- Forearm of a small hanging robot arm, between its elbow and a turning tool.
- Datum: elbow axis and the link's top face, which meets the elbow shaft.
- Elbow shaft: 22.98 mm foot, 3 mm sunk; four M3 threads at radius 7.2 mm; a 2.5 mm dowel at 7.5 mm, away from the tool. Leads come down its 8 mm bore.
- A 3 × 10 mm stop pin stands 22 mm toward the tool, 2.5 mm proud of the top face.
- Tool spindle: parallel, 120 mm away, in two 12 × 21 × 5 mm flanged bearings. Its flange is 41 mm below the datum.
- Gearmotor: 16 mm thick, lying toward the tool up to 62 mm past its shaft; M2 screws at ±9.5 mm. A 6 mm belt drives the spindle from below, 80.75 mm between centres; pulley flanges up to 26 mm.
- Within 57 mm of the elbow axis the upper arm passes 3.5 mm above, its 35 mm bearing flange 2 mm and its own stop pin 1 mm; its countershaft, 46 mm from the axis, has a bearing flange 2.5 mm above and ends 1 mm above. Beyond 57 mm the arm passes 1.5 mm above.
- Load: 2 N m at the elbow, 0.2 kg at the tool.
- 120 a year.

The two axes must be parallel, so elbow register and bearing seat are bored from the top in one set-up. That calls for milling, from 6061 billet, then tumbling and anodising.

The link is 32 mm wide and 38.5 mm high. A 3 mm web divides it: the motor lies above, in a trough open at the top, and the belt runs below in a room 28 mm wide. Slots in the web let the motor slide 0.75 mm each way to tension the belt. Three threaded bosses take a cover underneath.

The walls are 2 mm thick. An elbow torque of 2 N m means 2 / 0.12 = 17 N at the tool. Walls and web have about 40,000 mm⁴ sideways, so the tool moves 17 × 120³ / (3 × 69,000 × 40,000) = 0.004 mm. Low mass matters more than further stiffness, as the elbow must accelerate it.

The 12 mm long bearing seat spaces the pair, with the flanges outward.

CAD program (CadQuery, mm):

```python
"""Outer link. The origin is on the elbow axis at the underside, 38.5 below the brief's datum; z points up, and the tool lies toward -y."""

import math
import cadquery as cq

OUTER_L = 120
OUTER_H = 38.5
OUTER_R = 16
LINK_WALL = 2
KEY_PIN = (2.5, 8)
OUTER_WEB, OUTER_FLOOR, OUTER_BOSS, OUTER_HUB, PILOT_H, HUB_BOLTS = 11.5, 14.5, 23.5, 27.5, 3, 7.2
ELBOW_STOP, ELBOW_PIN, ELBOW_SLEEVE = 22, (3, 10), (6, 2.5)
ELBOW_RING = (7.9, 17, 4, 3)
PITCH = {1.6: 0.35, 2: 0.4, 2.5: 0.45, 3: 0.5, 4: 0.7, 5: 0.8, 6: 1, 8: 1.25}
CLEAR = {1.6: 1.8, 2: 2.4, 3: 3.4, 4: 4.5, 5: 5.5, 6: 6.6, 8: 9}
PRESS = 0.02  # holes for m6 dowel pins are reamed so much under size
BEARINGS = {"F625": (5, 16, 5, 18, 1), "F608": (8, 22, 7, 25, 1.5), "F6801": (12, 21, 5, 23, 1.1), "F6804": (20, 32, 7, 35, 1.5), "F6805": (25, 37, 7, 40, 1.5)}  # bore, outside, width, flange
SEATS = {size: outside - 0.01 for size, (_, outside, *_) in BEARINGS.items()}  # the middle of M7
BELTS = {"lift": (3, 24, 24, 174, 9), "shoulder 1": (2, 80, 20, 200, 9), "shoulder 2": (3, 80, 20, 285, 9),
         "elbow 1": (2, 72, 16, 188, 6), "elbow 2": (3, 42, 14, 180, 9), "turn": (2, 36, 16, 214, 6)}


def centres(belt):
    """Centre distance of the two pulleys under a stock belt."""
    pitch, large, small, length, _ = BELTS[belt]
    free, step = length - pitch * (large + small) / 2, pitch * (large - small) / (2 * math.pi)
    return (free + math.sqrt(free ** 2 - 8 * step ** 2)) / 4


TURN_MOTOR_Y = centres("turn") - OUTER_L
TURN_MOTOR_HOLES = [(-9.5, TURN_MOTOR_Y), (9.5, TURN_MOTOR_Y)]
OUTER_LID_HOLES = [(0, -18), (0, -62), (0, -90)]
HUB_DOWEL = (0, 7.5)
ELBOW_BORE = ELBOW_RING[0] + 0.1


def level(z):
    return cq.Workplane("XY", origin=(0, 0, z))


def discs(points, d, z0, z1):
    return level(z0).pushPoints(points).circle(d / 2).extrude(z1 - z0)


def link(radius, height):
    """Two equal circles and their tangents, from the origin toward -y."""
    return level(0).center(0, -OUTER_L / 2).slot2D(OUTER_L + 2 * radius, 2 * radius, 90).extrude(height)


def slots(points, width, play, z0, z1):
    return level(z0).pushPoints(points).slot2D(2 * play + width, width, 90).extrude(z1 - z0)


def mouth(radius):
    """Picks the round edges of a bore."""
    return lambda edge: edge.geomType() == "CIRCLE" and abs(edge.radius() - radius) < 0.001


room = OUTER_R - LINK_WALL

upper_room = (
    level(OUTER_BOSS)
    .moveTo(room, -26)
    .lineTo(-room, -26)
    .lineTo(-room, -OUTER_L)
    .threePointArc((0, -OUTER_L - room), (room, -OUTER_L))
    .close()
    .extrude(OUTER_H - OUTER_BOSS)
    .edges("|Z and >Y")
    .fillet(3.5)
)
floor_room = (
    level(OUTER_FLOOR)
    .center(0, (-104 - 26) / 2)
    .rect(2 * room, 104 - 26)
    .extrude(OUTER_H - OUTER_FLOOR)
    .edges("|Z")
    .fillet(3.5)
)
part = link(OUTER_R, OUTER_H).cut(upper_room).cut(floor_room)

# The belt's room, the hub and the cable way under it
hub_room = (
    level(0)
    .moveTo(room, 0)
    .threePointArc((0, room), (-room, 0))
    .lineTo(-room, -30)
    .lineTo(room, -30)
    .close()
    .extrude(OUTER_HUB)
    .edges("|Z and <Y")
    .fillet(3.5)
)
part = part.cut(link(room, OUTER_WEB)).cut(hub_room)
for hole, height in zip(OUTER_LID_HOLES, (OUTER_HUB, OUTER_WEB, OUTER_WEB)):
    part = part.union(discs([hole], 7, 0, height))

# Close bores with a lead-in at each open mouth
part = (
    part.cut(discs([(0, -OUTER_L)], SEATS["F6801"], OUTER_WEB, OUTER_BOSS))
    .edges("%CIRCLE")
    .filter(mouth(SEATS["F6801"] / 2))
    .chamfer(0.4)
)
part = (
    part.cut(discs([(0, 0)], 23, OUTER_H - PILOT_H, OUTER_H))
    .faces(">Z")
    .edges("%CIRCLE")
    .filter(mouth(23 / 2))
    .chamfer(0.4)
)

part = part.cut(discs([(0, 0)], ELBOW_BORE, 0, OUTER_H))
part = part.cut(discs([HUB_DOWEL], KEY_PIN[0] - PRESS, OUTER_H - PILOT_H - KEY_PIN[1] / 2 - 0.5, OUTER_H - PILOT_H))
part = part.cut(level(OUTER_HUB).polarArray(HUB_BOLTS, 45, 360, 4).circle(CLEAR[3] / 2).extrude(OUTER_H - OUTER_HUB))
part = part.cut(discs([(0, -ELBOW_STOP)], ELBOW_PIN[0] - PRESS, OUTER_H - ELBOW_PIN[1] + ELBOW_SLEEVE[1], OUTER_H))
part = part.cut(slots([(0, TURN_MOTOR_Y)], 14, 0.75, OUTER_WEB, OUTER_FLOOR))
part = part.cut(slots(TURN_MOTOR_HOLES, CLEAR[2], 0.75, OUTER_WEB, OUTER_FLOOR))

# Blind threads, drilled three pitches deeper
part = part.cut(discs(OUTER_LID_HOLES, 3, 0, 7))
part = part.cut(discs(OUTER_LID_HOLES, 3 - PITCH[3], 0, 7 + 3 * PITCH[3]))

result = part
```
